Inside a robot's base, a flat cable sleeve lies in a loop round the turning axis. As the robot turns, the lower run rolls out and back on the floor. Please design the surface it rolls on.

Angles and radii are from the turning axis, heights from the tops of the floor bosses. The sleeve is 26 mm wide and 20 high, greased, on a mean radius of 122. It lifts off and lands anywhere between 60° and 225°. Three bosses, 20 across and tapped M6, stand at radius 149, at 60°, 148° and 236°. The free ring runs from radius 98 to 163.

An upright stainless steel fence, 2 thick with an inner radius of 136, will be welded on from 68° to 244°. Loads are only the weight of the leads, but the rubbing never stops. 300 a year.

Where it rolls, the sleeve must not meet a step or a rusty patch, so this is one flat sector of 2 mm stainless sheet, laser-cut with brushed edges. Bare stainless stays smooth under grease, where paint would wear through. It also welds to the fence without a coating to repair.

It spans 50° to 246°, past both ends of the rolling range. The inner edge at radius 107 lies 2 mm inside the sleeve's edge at 109. The outer edge at 159 leaves 10 mm beyond the screw centres and 4 mm to the wall.

The three 6.6 mm holes stay at radius 149, outside the fence. An M6 head starts at radius 144, so it is 6 mm clear of the fence, which keeps the sleeve off it. The screw at 60° stands 8° before the fence begins; there the head lies 9 mm outside the sleeve's edge at 135. The corners are rounded to 6 mm.

The model, in CadQuery:

```python
"""Loop tray."""

import math
import cadquery as cq

CLEAR = {3: 3.4, 4: 4.5, 5: 5.5, 6: 6.6, 8: 9, 10: 11, 12: 13.5, 16: 17.5}
FLOOR_BOSS_R = 149
TRAY_T, TRAY_R, TRAY_ANGLES, TRAY_SCREW_ANGLES = 2, (107, 159), (50, 246), (60, 148, 236)


def polar(r, angle):
    return r * math.cos(math.radians(angle)), r * math.sin(math.radians(angle))


TRAY_SCREWS = [polar(FLOOR_BOSS_R, angle) for angle in TRAY_SCREW_ANGLES]


def ring_sector(radii, angles, height):
    (inner, outer), (start, end) = radii, angles
    middle = (start + end) / 2
    return (
        cq.Workplane("XY")
        .moveTo(*polar(inner, start))
        .lineTo(*polar(outer, start))
        .threePointArc(polar(outer, middle), polar(outer, end))
        .lineTo(*polar(inner, end))
        .threePointArc(polar(inner, middle), polar(inner, start))
        .close()
        .extrude(height)
    )


floor = (
    ring_sector(TRAY_R, TRAY_ANGLES, TRAY_T)
    .edges("|Z")
    .fillet(6)
    .faces(">Z")
    .workplane(origin=(0, 0, 0))
    .pushPoints(TRAY_SCREWS)
    .hole(CLEAR[6])
)

result = floor
```
